We need 60,000 a year of an outer guide that stops a pool cleaner's track from walking off its wheel, and that goes on after the track. Taking the wheel's outer face as zero, the wheel has a recess 116.7 mm across and 11.8 deep and carries the track at 130.9 mm diameter in the middle of its width, which its draft brings down to 130.5 at that face; the track's teeth are 3.2 high and end 0.4 inside that face, but its band overhangs it by 2.6. A hub cap, 112 mm across with a 2.2 mm rim, sits 2.5 mm outside the face and holds the guide down, with hooks passing through at up to 48 mm radius; the teeth push outward with about 5 N in turns, in chlorinated water and sun.

The guide is a flat flange with a short spigot. The flange fills the 2.5 mm under the cap and reaches 130.5 mm diameter. That covers almost the full height of the track's teeth, yet while the ring is centred it stands no higher than the wheel's lands, so the overhanging band isn't lifted. Its outer corner is bevelled.

The spigot is 115.9 mm across and 3 long, and centres the ring in the recess with about 0.4 mm radial play. With that play taken up, one side of the flange can stand up to 0.4 mm proud and lift the band's edge by as much, which is little beside the teeth's 3.2 mm. The 106 mm bore clears the hooks and leaves the cap's whole rim on solid material.

ASA stands the sun, and 5 N asks little of it. The ring comes out of a plain two-plate mould. Its gate is on the spigot's end, away from the face that the teeth touch.

The part in FreeCAD (millimetres):

```python
"""Rear ring."""

import math
import FreeCAD as App
import Part
from FreeCAD import Vector

track_pitch = 10
rear_teeth = 42
track_base = 2.8
rear_r = rear_teeth * track_pitch / math.tau - track_base / 2  # the wheel's land
ring_thick = 2.5
rear_cap_r = 56


def turned(*points):
    """A solid of revolution about z from a contour in (r, z)."""
    corners = [Vector(r, 0, z) for r, z in points]
    face = Part.Face(Part.makePolygon(corners + corners[:1]))
    return face.revolve(Vector(0, 0, 0), Vector(0, 0, 1), 360)


outer = rear_r
cap_r = rear_cap_r
bore = 58.3

spigot = 0.994 * bore
flange = turned(
    (cap_r - 3.1, -3),
    (spigot - 0.1, -3),
    (spigot, 0),
    (outer - 0.2, 0),
    (outer - 0.25, ring_thick - 0.8),
    (outer - 1.4, ring_thick),
    (cap_r - 3, ring_thick),
)

result = flange
Part.show(result)
```
